Each landing leg of a cargo drone hangs under the end of an aluminium box beam, 47.8 x 22.4 mm inside, by four M5 screws that pass through both walls; four legs on 100 aircraft make 400 ends a year. Something inside the beam must stop the screws, tightened to 1.5 N m, from pressing the 1.5 mm walls together, and close the end against rain and salt. From the leg's centre the screws stand at ±18.5 mm along the beam and ±16 mm across, the beam ends 25 mm outboard, and at the front legs a cable leaves through the lower wall 31 mm inboard in a grommet of 5.5 mm radius.

Four loose spacers would do the main job, but somebody would have to line them up inside a closed tube. I join them into one piece that slides in from the end.

A screw at 1.5 N m pulls with about 1.5 / (0.2 × 0.005) = 1.5 kN. A plain PA12 post, 9.5 mm across with a 5.6 mm bore, would have 46 mm² and see 32 MPa. PA12 bears that for a short time only. At 1.7 GPa the post would shorten by 32 / 1700 × 22.2 = 0.4 mm at once, and under the lasting pull it would creep on, so that the walls would sink and the leg's screws go slack. So each post holds an aluminium sleeve, 5.3 mm inside, 8 mm outside and 22.2 mm long, glued in. The post is 11 mm across and its bore 8.4 mm, which lets the sleeve in even if the print comes out 0.3 mm tight. The sleeve has 28 mm² and sees 53 MPa, which aluminium takes for good, but the torque must not be exceeded.

The print is 21.8 mm high, which leaves 0.6 mm in the beam. Powder printing holds only about ±0.3 mm, so at 22.2 mm, with 0.2 mm to spare, some plugs would not go in. The sleeves are 22.2 mm long and stand out 0.1 mm at one end and 0.3 mm at the other, so the walls give by 0.2 mm in all before the sleeves stop them. They are glued in standing on a flat plate, with a 0.1 mm shim under the print, so that their ends are level and pass into the beam, and even a print that comes out 0.3 mm too high does not stand out past them. The plug is 47.4 mm wide and slides in freely. A 2 mm plate stands flush with the beam's end, and two 2 mm ribs tie it to the posts. The gap of 0.1 to 0.4 mm round the plate would let rain and salt creep in, so I have it filled with a bead of silicone once the screws are tight. Inboard the piece ends with the posts, 24 mm from the leg's centre, and leaves the cable free, as its grommet begins at 25.5 mm. Powder printing makes it without a tool.

The model, in CadQuery:

```python
"""Beam plug."""

import cadquery as cq

SIDES = (1, -1)
PRINT_PLAY = 0.3  # half the height that the print leaves free in its beam
SLEEVE_D = 8  # aluminium sleeve 5.3 x 8 x 22.2, glued into each post; it takes the screw's pull
BEAM_W = 50.8
BEAM_H = 25.4
BEAM_T = 1.5
BEAM_HALF = 212
LEG_X = 187
FLANGE_BOLT = (18.5, 16)


def four(x, y):
    return [(x, y), (-x, y), (-x, -y), (x, -y)]


wall, width = 2, BEAM_W - 2 * BEAM_T - 0.4
half_height = BEAM_H / 2 - BEAM_T - PRINT_PLAY
plug = (
    cq.Workplane("XY")
    .moveTo(BEAM_HALF - LEG_X - wall / 2, 0)
    .rect(wall, width)
    .extrude(half_height, both=True)
    .pushPoints([((BEAM_HALF - LEG_X - FLANGE_BOLT[0]) / 2, way * FLANGE_BOLT[1]) for way in SIDES])
    .rect(BEAM_HALF - LEG_X + FLANGE_BOLT[0], wall)
    .extrude(half_height, both=True)
    .pushPoints(four(*FLANGE_BOLT))
    .circle(11 / 2)
    .extrude(half_height, both=True)
    .pushPoints(four(*FLANGE_BOLT))
    .circle((SLEEVE_D + 0.4) / 2)
    .extrude(half_height, both=True, combine="cut")
)

result = plug
```
